The stator of a toothless servo motor needs a magnetic ring, built up along the axis from thin pieces. Design the piece. The stack of them fills 66 mm of length and slides into a housing bore of 51.7 mm, which has a slot 3.3 mm wide reaching 26.9 mm from the axis. That slot must set the stack's angle. Inside goes an insulating tube 42.9 mm across.

Half of each rotor pole sends 6.3 mWb per metre of length round the ring, reversing at 193 cycles a second at top speed. The ring should stay below about 1.6 T and lose little to eddy currents. We need 158,400 pieces a year, for 1,200 motors.

At nearly 160,000 a year this is a stamping, pierced and blanked in a two-station die from 0.5 mm M400-50A electrical steel. The thin sheet, phosphated on its faces, breaks up the eddy currents.

The outside is 51.6 mm, which leaves 0.05 mm a side in the housing for a bond. The bore is 43 mm, just over the insulating tube. The ring is then 4.3 mm wide and carries 6.3 / 4.3 = 1.5 T.

One key, 3 mm wide and 0.8 mm high, stands on the rim. It lines up the pieces and enters the housing's slot with 0.3 mm of play. Putting it outside keeps the bore perfectly round, so the rotor finds no preferred position there. The key's corners have a 0.25 mm radius, which the punch can hold.

The model, in FreeCAD:

```python
"""Lamination."""

import FreeCAD as App
import Part
from FreeCAD import Vector

LAM_T = 0.5
LAM_OD = 51.6
LAM_ID = 43
KEY_W = 3
KEY_H = 0.8


def keyed_ring(bore):
    """A toothless ring; its key lines up the stack, and clocks it in the winding fixture and in the housing."""
    disc = Part.makeCylinder(LAM_OD / 2, LAM_T)
    key = Part.makeBox(LAM_OD / 2 + KEY_H, KEY_W, LAM_T, Vector(0, -KEY_W / 2, 0))
    ring = disc.fuse(key).removeSplitter()
    corners = [e for e in ring.Edges if e.BoundBox.ZLength > LAM_T / 2]
    ring = ring.makeFillet(LAM_T / 2, corners)
    return ring.cut(Part.makeCylinder(bore / 2, LAM_T))


lamination = keyed_ring(LAM_ID)

result = lamination
Part.show(result)
```
